- Lower shell of a microscope head. It covers the zoom and carries the zoom knobs' shaft and the upper shell.
- Datum: optical axis; z = 0 at the face it stands on; x to the rear.
- Below: a round spigot, 62 mm across and 2.5 high, with three M4 threads at 34.5 mm radius (60, 180 and 300 degrees). Further out the floor rests on the holder's ring, 76 mm inside and 87 mm outside, which bears the whole head.
- Above, at z = 40: a shell with a 3 mm wall, outside from x = -57 to 61 and y = ±50, and M3 threads at (-37, ±27) and (44, ±33).
- Zoom shaft: 6 mm, along y at x = 30, z = 29. Its washers bear at y = ±47.2, under knob hubs 14 mm across. A 4 mm stop pin stands on the far side (+y) at x = 26, z = 19.3.
- Zoom mechanism: rises through the floor within 30 mm of the axis.
- Load: eyepieces, prisms and a 5 N camera on the upper shell.
- Light-tight and non-reflecting inside. 2,000 a year.

At 2,000 a year a curved, thin-walled box with columns inside is a die casting. I use A380 with 3 mm walls. The loads are small, so casting sets the thickness. The sides lean outwards by about 2 degrees or more, and the shell leaves its die freely.

At the seam the outside lies 2 mm inside the upper shell's edge, so a small mismatch of the castings doesn't show. A lip 2.5 mm high, 0.15 mm clear of the upper wall, centres the two and blocks light.

The M3 screws come from below through hollow columns. Hollow, they keep walls of about 2.3 mm instead of a thick lump that would shrink.

A 3 mm wall is a short bearing for the shaft. Pads inside lengthen each bore to about 6 mm, and the far pad also holds the stop pin. The spigot's hole, shaft bores and washer seats are machined after casting. Outside it is painted, inside matt black.

The part in FreeCAD (millimetres):

```python
"""Lower housing."""

import FreeCAD as App
import Part
from FreeCAD import Vector
from math import acos, atan2, cos, degrees, hypot, radians, sin, tan

SIDES = -1, 1  # near, far
UP = (0, 0, 1)


def polar(r, angle, x=0, y=0):
    return x + r * cos(radians(angle)), y + r * sin(radians(angle))


SHAFT_D = 6
HUB_D = 14
WALL = 3
SEAM_Z = 40
LIP = 2.5
HEAD_FRONT = -57
HEAD_REAR = 61
HEAD_HALF = 50
CASE_SCREWS = [(x, s * y) for x, y in ((-37, 27), (44, 33)) for s in SIDES]
SPIGOT_D = 62
CONE_SCREWS = [polar(34.5, a) for a in (60, 180, 300)]
CAM_X = 18
CAM_TURN = 315
ZOOM_Z = 29
ZOOM_X, ZOOM_SEAT = CAM_X + 12.05, 47.2
ZOOM_STOP = ((ZOOM_X - 4, ZOOM_SEAT, ZOOM_Z - 4 / tan(radians(180 - CAM_TURN / 2))), (0, -1, 0), 4, 7)  # the far knob's set screw meets it at both ends
LOWER_HOLES = [*[((x, y, 0), UP, 4.5, WALL) for x, y in CONE_SCREWS], *[((x, y, SEAM_Z - WALL), UP, 3.4, WALL) for x, y in CASE_SCREWS],
               *[((ZOOM_X, s * ZOOM_SEAT, ZOOM_Z), (0, -s, 0), SHAFT_D, 7) for s in SIDES], ZOOM_STOP]
ZOOM_SEATS = [((ZOOM_X, s * (ZOOM_SEAT + 1), ZOOM_Z), (0, -s, 0), HUB_D + 1, 1) for s in SIDES]


def taper(at, d0, d1, length):
    return Part.makeCone(d0 / 2, d1 / 2, length, Vector(*at), Vector(*UP))


def drill(body, holes):
    """Cut holes (at, along, diameter, depth)."""
    for at, along, d, depth in holes:
        way = Vector(*along)
        body = body.cut(Part.makeCylinder(d / 2, depth + 1, Vector(*at) - way, way))
    return body


def belt(z, circles, inset=0):
    """The wire of a belt drawn anticlockwise round circles (x, y, radius)."""
    circles = [(x, y, r - inset) for x, y, r in circles]
    ways = [degrees(atan2(v - y, u - x) - acos((r - q) / hypot(u - x, v - y))) for (x, y, r), (u, v, q) in zip(circles, circles[1:] + circles[:1])]
    x, y, r = circles[-1]
    last = Vector(*polar(r, ways[-1], x, y), z)
    edges = []
    for k, (x, y, r) in enumerate(circles):
        start = ways[k - 1]
        turn = (ways[k] - start) % 360
        a, b, c = [Vector(*polar(r, start + t, x, y), z) for t in (0, turn / 2, turn)]
        edges += [Part.LineSegment(last, a).toShape(), Part.Arc(a, b, c).toShape()]
        last = c
    return Part.Wire(edges)


def plan(z, front, rear, half, inset=0):
    return belt(z, [(rear - 12, 12 - half, 12), (rear - 12, half - 12, 12), (front + 28, half - 28, 28), (front + 28, 28 - half, 28)], inset)


def loft(*wires):
    return Part.makeLoft(list(wires), True)


def tub(inset, radius):
    """The drafted body, drawn in by inset, with its bottom edge rounded."""
    body = loft(plan(inset, HEAD_FRONT + 5, HEAD_REAR - 2, HEAD_HALF - 1.5, 2 + inset), plan(SEAM_Z, HEAD_FRONT, HEAD_REAR, HEAD_HALF, 2 + inset))
    bottom = min(body.Faces, key=lambda face: face.CenterOfMass.z)
    return body.makeFillet(radius, bottom.Edges)


def lip():
    """The ring above the seam, drafted 3 degrees on both sides."""
    head = HEAD_FRONT, HEAD_REAR, HEAD_HALF
    draft = LIP * tan(radians(3))
    outer = loft(plan(SEAM_Z, *head, WALL + 0.15), plan(SEAM_Z + LIP, *head, WALL + 0.15 + draft))
    inner = loft(plan(SEAM_Z, *head, WALL + 2), plan(SEAM_Z + LIP, *head, WALL + 2 - draft))
    return outer.cut(inner)


def lower_casting():
    case = tub(0, 3).cut(tub(WALL, 1.5)).fuse(lip())
    for x, y in CASE_SCREWS:  # hollow columns
        case = case.fuse(taper((x, y, 0), 14, 11.6, SEAM_Z))
        case = case.cut(taper((x, y, 0), 9.4, 7, SEAM_Z - WALL))
    # pads for the zoom shaft and its stop
    height = ZOOM_Z + 4.5
    draft = height * tan(radians(1))
    pad = Part.makeWedge(-7.5, 0, -2.5, -2.5 + draft, -7.5 + draft, 7.5, height, 2.5, 2.5 - draft, 7.5 - draft)
    pad = pad.rotated(Vector(0, 0, 0), Vector(1, 0, 0), 90)
    for s in SIDES:
        case = case.fuse(pad.translated(Vector(ZOOM_X - 1.5, s * (ZOOM_SEAT - 3.7), WALL - 0.5)))
    return case.removeSplitter()


blank = lower_casting()
holes = [((0, 0, 0), UP, SPIGOT_D, WALL), *LOWER_HOLES, *ZOOM_SEATS]

result = drill(blank, holes).removeSplitter()
Part.show(result)
```
